- Upright side of a small vehicle's chassis. It carries the pivot of a wheel arm.
- Datum: y from mid-length, forward positive; z from the floor.
- Stands on the edge of an 8 mm steel floor plate, top at z 38.
- Pivot pin, 25 mm, at y 100, z 80; its 58 mm flange lies on the inner face, with three M6 screws on a 42 mm circle. An M8 screw at y 155, z 80 holds a stop.
- Load at the pin: 1.7 kN upward and 90 N·m across the plate.
- A 60 mm square motor passes through at y 0, z 80, and moves 5 mm up and down. Its sockets, 37 above its axis, go through at assembly.
- A motor drive needs cooling: two M4 screws 108 apart about y -153, z 90. Cables in a 40 mm grommet cross at y -70, z 128.
- Deck brackets and a cross tube join at z 161.
- Castors sweep to y ±222.
- 400 a year.

A flat plate does all of this, so I laser-cut it from 8 mm S235 and weld it to the floor plate. The pin's seat is reamed and the threads are cut after welding, because weld heat would move them.

The pin's 90 N·m bends the plate sideways. Spread from the flange down to the weld, it works on about 133 mm of width: 90,000/(133 × 8²/6) = 63 MPa, which S235 carries well.

The plate runs to y ±215, clear of the castors, and up to z 161, where the brackets and tube are welded on. The motor's opening is 76 mm wide and reaches z 124. That leaves 7 mm over the sockets at assembly, and a strap 37 mm high above joins the two halves. The opening runs out at the bottom edge, as the floor plate closes it there. The motor drive is screwed flat to the steel, which serves as its heat sink.

The model, in build123d:

```python
"""Cheek, lying flat. Origin on the pivot pin's axis: x points forward, y up, and z through the thickness."""

import math
from build123d import *

CLEARANCE = 30
PLATE_T = 8
FLOOR_TOP = CLEARANCE + PLATE_T
CHEEK_Y = 215
CHEEK_TOP = 161
MOTOR_GAP, GROMMET_AT, GROMMET_D = (38, 124), (-70, 128), 40
AXLE_Z = 80
PIVOT_Y = 100
PIN_D = 25
PIN_PCD = 42
BUFFER_AT = 55
EAR = 12
SERVO, SERVO_AT = (96, 84, 34), (-153, 90)
UP = (Align.CENTER, Align.CENTER, Align.MIN)
DOWN = (Align.CENTER, Align.CENTER, Align.MAX)


def polar(radius, angle):
    return radius * math.cos(math.radians(angle)), radius * math.sin(math.radians(angle))


def ring(diameter, count, start=0, about=(0, 0)):
    """The places on a bolt circle."""
    return [(about[0] + x, about[1] + y) for x, y in (polar(diameter / 2, start + 360 * k / count) for k in range(count))]


def outline(points, plane=Plane.XY):
    """A sketch through corners (x, y) or (x, y, radius)."""
    area = sum(a[0] * b[1] - a[1] * b[0] for a, b in zip(points, [*points[1:], points[0]]))
    with BuildSketch(plane) as sketch:
        Polygon(*[p[:2] for p in (points if area > 0 else points[::-1])], align=None)
        for p in points:
            if len(p) > 2 and p[2]:
                fillet(sketch.vertices().sort_by_distance((*p[:2], 0))[0], p[2])
    return sketch.sketch


def holes(places, diameter, top=0, depth=None):
    """Holes along z: through, or blind from the face at z = top."""
    with Locations(*[(x, y, top) for x, y in places]):
        if depth:
            Cylinder(diameter / 2, abs(depth), align=DOWN if depth > 0 else UP, mode=Mode.SUBTRACT)
        else:
            Hole(diameter / 2)


PIN_HOLES = ring(PIN_PCD, 3, 90)


def ears(length, at=(0, 0), turn=0):
    """The two screws of a module."""
    return ring(length + EAR, 2, turn, at)


def pivot_holes():
    """Round the origin: the pin's seat, its three screws and the buffer's screw."""
    holes([(0, 0)], PIN_D)
    holes(PIN_HOLES, 6)
    holes([(BUFFER_AT, 0)], 8)


def from_pivot(y, z, *radius):
    return (y - PIVOT_Y, z - AXLE_Z, *radius)


gap, high = MOTOR_GAP
edge = [(-CHEEK_Y, FLOOR_TOP), (-gap, FLOOR_TOP), (-gap, high, 12), (gap, high, 12), (gap, FLOOR_TOP), (CHEEK_Y, FLOOR_TOP), (CHEEK_Y, CHEEK_TOP, 30), (-CHEEK_Y, CHEEK_TOP)]
with BuildPart() as cheek:
    extrude(outline([from_pivot(*p) for p in edge]), PLATE_T)
    pivot_holes()
    holes([from_pivot(*GROMMET_AT)], GROMMET_D)
    holes(ears(SERVO[0], from_pivot(*SERVO_AT)), 4)

result = cheek.part
```
